Between the decks of a racing drone, the radio receiver must be held on edge across the body, between the board stack and the flight camera.

Datum: lower deck, midway between two pillars; x forward.
- Pillars: 5 mm across, at y ±15.25, 30 mm tall. The part goes on from above.
- Receiver: 4 mm thick, 18 mm wide, 11 mm tall, 1 g. Its leads and antenna cable leave upward.
- The camera's loose lead runs underneath; keep the lowest 6 mm above the deck free.
- The flight camera and its lead need everything ahead of x 10. Its two side plates, 2 mm thick at y ±15, start at x 4.
- An upper deck lies at z 30, and the leads need 5 mm to bend below it.
- The board stack ends at x -9. Its leads hang in front of it, within y ±10, and need the space back from x -2.
- Vibration and crashes; the receiver is changed by hand.
- Annual need: 3,000.

The free height is 30 - 6 - 5 = 19 mm, and the holder uses 14. It is a TPU strap between two sleeves, with a pocket in the middle, injection-moulded in one piece.

The sleeves' 4.8 mm bores grip the 5 mm pillars by stretch, so the holder stays at the height to which it is pushed and leaves the camera lead's space open. The pocket is 3.8 mm deep fore and aft for a 4 mm receiver, and that squeeze holds it without clip or glue. Across, it has 0.4 mm of play. The floor is 1.4 mm thick, and the receiver's top lies 1.6 mm below the rim, protected but within reach of the leads. To change the receiver, take the upper deck off first: it must rise 14 - 1.4 = 12.6 mm to leave the pocket, and below the deck it has at most 30 - 6 - 12.4 = 11.6 mm.

The pocket sits just ahead of the pillars' centre line, clear of the stack's leads, and reaches about 6 mm forward, well short of the camera. Its walls are 1.2 to 1.3 mm; the rear one is the strap itself, 1.4 to 1.5 mm. All openings face up or run through, so the mould needs no slides.

The part in FreeCAD (millimetres):

```python
"""Receiver holder. Two sleeves on the pillars, which are called standoffs here.
Their axes stand at x = 27.5; z = 0 is the holder's underside, which sits 6.6 above the lower deck."""

import FreeCAD as App
import Part
from FreeCAD import Vector
from math import radians, sqrt, tan

STANDOFF_D = 5
STACK = 30.5
HALF = STACK / 2
MID_X = 27.5
CORE_DRAFT = 0.5
HOLDER_D, HOLDER_BORE, LEAD_IN = 7.6, STANDOFF_D - 0.2, 0.4  # the sleeves stretch over the standoffs, and each grips with about 100 N
STRETCH = 0.2
RX_SIZE = (4, 18, 11)
RX_WALL = 1.4
RX_HOLDER_H = 14
RX_FLOOR = 1.4
RX_X = MID_X + (RX_WALL + RX_SIZE[0] - STRETCH) / 2
CORNERS = [(1, 1), (1, -1), (-1, -1), (-1, 1)]  # front left, front right, rear right, rear left


def outline(rectangle, z, grow=0):
    """A rectangle (middle x, size x, size y, corner radius) at the height z, grown outward by `grow`."""
    x, size_x, size_y, radius = rectangle
    a, b = size_x / 2 + grow, size_y / 2 + grow
    if not radius:
        points = [Vector(x + sx * a, sy * b, z) for sx, sy in CORNERS]
        return Part.makePolygon(points + points[:1])
    r = radius + grow
    turns = []
    for sx, sy in CORNERS:
        centre = Vector(x + sx * (a - r), sy * (b - r), z)
        start, end = centre + Vector(0, sy * r, 0), centre + Vector(sx * r, 0, 0)
        if sx != sy:
            start, end = end, start
        middle = centre + Vector(sx, sy, 0) * (r * sqrt(0.5))
        turns.append((start, middle, end))
    edges = []
    for (start, middle, end), following in zip(turns, turns[1:] + turns[:1]):
        edges.append(Part.Arc(start, middle, end).toShape())
        edges.append(Part.LineSegment(end, following[0]).toShape())
    return Part.Wire(edges)


def drafted(rectangle, small, large, grow=0, angle=CORE_DRAFT):
    """A prism between two heights. At the height `small` it has the outline of `rectangle`; toward `large` it widens by `angle`."""
    widening = abs(large - small) * tan(radians(angle))
    return Part.makeLoft([outline(rectangle, small, grow), outline(rectangle, large, grow + widening)], True, True)


def holder_bore(height):
    """What a sleeve's bore takes away, with a lead-in at its lower end. It grips, and has no draft."""
    r = HOLDER_BORE / 2
    return Part.makeCylinder(r, height).fuse(Part.makeCone(r + LEAD_IN, r, LEAD_IN)).removeSplitter()


def holder_sleeve(height):
    """Outside of a sleeve that draws downward."""
    r, taper = HOLDER_D / 2, height / 2 * tan(radians(CORE_DRAFT))
    return Part.makeCone(r - taper, r + taper, height)


deep, wide = RX_SIZE[0] - STRETCH, RX_SIZE[1] + 0.4
pocket = (RX_X, deep, wide, 0.5)
standoffs = [Vector(MID_X, HALF, 0), Vector(MID_X, -HALF, 0)]

web = drafted((MID_X, RX_WALL, STACK, 0), 0, RX_HOLDER_H)
body = drafted(pocket, 0, RX_HOLDER_H, RX_WALL - 0.2)
sleeves = [holder_sleeve(RX_HOLDER_H).translated(p) for p in standoffs]
holder = web.multiFuse([body] + sleeves).removeSplitter()

holder = holder.cut(Part.Face(outline(pocket, RX_FLOOR)).extrude(Vector(0, 0, RX_HOLDER_H)))
holder = holder.cut(drafted(pocket, RX_HOLDER_H - LEAD_IN, RX_HOLDER_H, 0, 45))
for p in standoffs:
    holder = holder.cut(holder_bore(RX_HOLDER_H).translated(p))

result = holder.removeSplitter()
Part.show(result)
```
